Please design the plate that ties a small racing quadcopter together. Take its centre as datum, x across and y lengthwise.

Four arms lie on its upper face. Each runs outward at 35.4° to the x axis and is held by M3 screws from below at (±14.25, ±41) and (±6.1, ±35.2). Four more M3 screws, at (±15.25, ±15.25), carry the electronics. A 20 mm strap passes round the plate across its middle and holds a 220 g battery underneath.

The motors sit at (±72, ±82). Each lifts with 17 N, and a crash can put 100 N up or down on any one of them; the plate must not stay bent. It flies outdoors over grass and dust. Every gram counts. We need 2,000 a year.

The plate has to pass the arms' bending across the middle of the craft. I mill it from 3 mm 7075-T6 sheet.

A 14 x 20 mm window in the centre saves 2 g and leaves 24 mm of metal beside it, in a body 38 mm wide. Two motors at full thrust give 34 x 82 / 36 = 77 MPa there at most. A 100 N knock at one motor gives 228 MPa in bending, before twist. With 2 mm sheet the same knock gives 513 MPa, about the yield point, so 3 mm it is.

Each corner runs out as a finger 8.6 mm wide, reaching 8.8 mm past the outer arm screw to support the arm. Between the arm roots and the electronics the outline narrows to about 25 mm. The lever to the motor is only 58 mm there, so the knock gives 100 x 58 / 37.5 = 155 MPa in bending, less than in the middle. All twelve screw holes are 3.2 mm. Beside the electronics' screws 2.15 mm of metal remains to the edge.

The part in build123d (millimetres):

```python
"""Bottom plate."""

from math import atan2, cos, degrees, hypot, radians, sin, tan
from build123d import *

MOTOR_X, MOTOR_Y = 72, 82
STANDOFF_X, STANDOFF_Y = 14.25, 41
STACK = 30.5 / 2  # standard 30.5 x 30.5 M3 board pattern
CORNERS = [(-1, 1), (-1, -1), (1, 1), (1, -1)]  # motors 1 to 4
ARM_ANGLE = degrees(atan2(MOTOR_Y - STANDOFF_Y, MOTOR_X - STANDOFF_X))
M3_CLEAR = 3.2
ARM_LENGTH = MOTOR_X / cos(radians(ARM_ANGLE))  # to the centre line
OUTER_SCREW = hypot(MOTOR_X - STANDOFF_X, MOTOR_Y - STANDOFF_Y)
INNER_SCREW = OUTER_SCREW + 10
ROOT_FLARE = 71.5
PLATE_T, PLATE_TIP, PLATE_TIP_W, PLATE_HOLLOW_R = 3, 62, 8.6, 30
PLATE_W, PLATE_SHOULDER_Y, WAIST_X, WAIST_Y = 38, 19, 11.5, 24
PLATE_WINDOW = (14, 20)


def polar(r, angle):
    return r * cos(radians(angle)), r * sin(radians(angle))


def rounded(corners):
    """A face from (x, y, radius) corners."""
    points, stops = [Vector(x, y) for x, y, _ in corners], []
    for k, (point, (_, _, r)) in enumerate(zip(points, corners)):
        back, on = (points[k - 1] - point).normalized(), (points[(k + 1) % len(points)] - point).normalized()
        half = radians(back.get_angle(on)) / 2
        stops.append((point + back * (r / tan(half)), point + (back + on).normalized() * (r / sin(half) - r), point + on * (r / tan(half)), r))
    edges = []
    for k, (start, middle, end, r) in enumerate(stops):
        edges.append(Edge.make_line(stops[k - 1][2], start))
        if r:
            edges.append(Edge.make_three_point_arc(start, middle, end))
    face = Face(Wire(edges))
    return face if face.normal_at().Z > 0 else -face


def about_x(half):
    """Corners and their mirror image in the x axis."""
    return half + [(x, -y, r) for x, y, r in reversed(half) if y]


def about_y(half):
    return half + [(-x, y, r) for x, y, r in reversed(half) if x]


def on_arm(inward, aside=0, corner=(1, 1)):
    """Plan position of a point on an arm; aside is positive toward the craft's nose or tail."""
    c, s = polar(1, ARM_ANGLE)
    return corner[0] * (MOTOR_X - inward * c - aside * s), corner[1] * (MOTOR_Y - inward * s + aside * c)


STACK_HOLES = [(sx * STACK, sy * STACK) for sx, sy in CORNERS]
OUTER_HOLES = [on_arm(OUTER_SCREW, 0, corner) for corner in CORNERS]
INNER_HOLES = [on_arm(INNER_SCREW, 0, corner) for corner in CORNERS]

hollow = on_arm(ARM_LENGTH - PLATE_TIP_W / 2 * tan(radians(ARM_ANGLE)), PLATE_TIP_W / 2)[1]
quarter = [(0, hollow, PLATE_HOLLOW_R), (*on_arm(PLATE_TIP, PLATE_TIP_W / 2), 1.5), (*on_arm(PLATE_TIP, -PLATE_TIP_W / 2), 1.5),
           (*on_arm(ROOT_FLARE, -PLATE_TIP_W / 2), 14), (WAIST_X, WAIST_Y, 4), (PLATE_W / 2, PLATE_SHOULDER_Y, 3.5)]
with BuildPart() as plate:
    extrude(rounded(about_y(about_x(quarter))), PLATE_T)
    with BuildSketch():
        RectangleRounded(*PLATE_WINDOW, 4)
        with Locations(*STACK_HOLES, *OUTER_HOLES, *INNER_HOLES):
            Circle(M3_CLEAR / 2)
    extrude(amount=PLATE_T, mode=Mode.SUBTRACT)

result = plate.part
```
